A spraying drone's circuit board is reached through an opening in the belly. Design the removable cover for it. Datum: centre of the opening, belly's outer face at z = 0, z up into the body.

1. Lie flush in a rebate 134.6 mm square with 14.3 mm corner radii; its ledge is at z 3.6.
2. Close an octagonal hole, 125 mm across flats, in that ledge.
3. Squeeze a foam gasket, octagonal, 133 mm outside and 125 mm inside, from 2 mm to 1.4 mm.
4. Fasten to four M3 inserts at (±56, ±56), with nothing standing below the belly.
5. Hold a central cable grommet made for a 24 mm hole in a 2.2 mm wall; two battery leads pass through it.
6. Stay below the board's screw heads at z 10.7.
7. Resist rain, dust and crop chemicals. Quantity: 3,000 a year.

Flatness decides this part: four corner screws must press a gasket that runs between them. I mould a 2.2 mm PC-ABS plate and stiffen it with an octagonal rib, 7 mm high and 1.5 mm thick at its root. The rib is 124.4 mm across, so it also centres the hatch in the opening with 0.3 mm a side. Its top lies at z 9.2, under the screw heads.

The plate is 133.4 mm square, which leaves 0.6 mm all round for the gate's scar.

A pad 1.4 mm high at each screw meets the ledge. The screws can then be tightened until the pads seat, while the gasket stays at 1.4 mm, 30% squeezed. They must go no tighter: an M3 screw's full torque, about 1 N m, pulls with 1.7 kN and puts 63 MPa on the countersink's 26 mm², where PC-ABS yields at about 55 MPa. Solvents in crop chemicals also crack this plastic where it is strained. The screws strain it for good, so the hatch as drawn misses need 7. It must be moulded in UV-stabilised PBT instead, which withstands these solvents and yields at about the same stress. The mould must be cut for PBT's shrinkage of nearly 2%, and the first hatches checked for flatness. Countersinks keep the M3 heads flush. The plate's thickness matches the grommet's groove.

CAD program (CadQuery, mm):

```python
"""Hatch. Its rib stiffens it against the gasket and centres it. The belly's outer face, z = 0 in the brief, lies at z = -56 here."""

import math
import cadquery as cq

DRAFT = 1.5
M3_CLEAR = 3.4
COUNTERSINK = 6.72
SHELL_WALL = 2.2
RIM_Z = 0.7
GASKET_GAP = 2 * RIM_Z  # the foam is squeezed by 30%
HULL = {1: ((0, 116, 122, 74), (8, 114, 119, 73), (16, 108, 112, 70), (22, 98, 100, 65), (26, 82, 83, 57), (29, 61, 61, 45), (31, 40, 40, 32), (32, 19, 19, 16)),
        -1: ((0, 116, 122, 74), (-10, 115.5, 121.5, 73), (-20, 114, 121, 71), (-30, 108, 120, 64), (-40, 97, 118, 55), (-49, 85, 114, 46), (-56, 73, 108, 40))}
FLOOR_Z = HULL[-1][-1][0]
GROMMETS = (((0, 0), 24), ((48, 82), 18))  # place and hole: battery leads, spray leads
HATCH, HATCH_OPENING, HATCH_SCREW, HATCH_RIB = 133.4, 125, 56, 7  # under the distribution board
HATCH_GAP = 0.6  # round the hatch, room for its gate's scar


def sin(degrees):
    return math.sin(math.radians(degrees))


def cos(degrees):
    return math.cos(math.radians(degrees))


def polar(r, count, start=0):
    return [(r * cos(start + 360 * i / count), r * sin(start + 360 * i / count)) for i in range(count)]


HATCH_SCREWS = [(a * HATCH_SCREW, b * HATCH_SCREW) for a in (1, -1) for b in (1, -1)]
LEDGE_Z = FLOOR_Z + SHELL_WALL + GASKET_GAP


def octagon(across, z=0):
    return cq.Workplane("XY", origin=(0, 0, z)).polyline(polar(across / 2 / cos(22.5), 8, 22.5)).close()


top, rib = FLOOR_Z + SHELL_WALL, HATCH_OPENING - 0.6

plate = (
    cq.Workplane("XY", origin=(0, 0, FLOOR_Z))
    .placeSketch(cq.Sketch().rect(HATCH, HATCH).vertices().fillet(14.3 - HATCH_GAP))
    .extrude(SHELL_WALL, taper=DRAFT)
)
ring = octagon(rib, top).extrude(HATCH_RIB, taper=0.7).cut(
    octagon(rib - 3, top).extrude(HATCH_RIB + 1, taper=-0.7)
)
posts = (
    cq.Workplane("XY", origin=(0, 0, top))
    .pushPoints(HATCH_SCREWS)
    .circle(8 / 2)
    .extrude(LEDGE_Z - top, taper=DRAFT)
)

hatch = (
    plate.union(ring)
    .union(posts)
    .faces("<Z")
    .workplane(origin=(0, 0, FLOOR_Z))
    .pushPoints(HATCH_SCREWS)
    .cskHole(M3_CLEAR, COUNTERSINK, 90)
    .faces("<Z")
    .workplane(origin=(0, 0, FLOOR_Z))
    .pushPoints([GROMMETS[0][0]])
    .hole(GROMMETS[0][1])
)

result = hatch
```
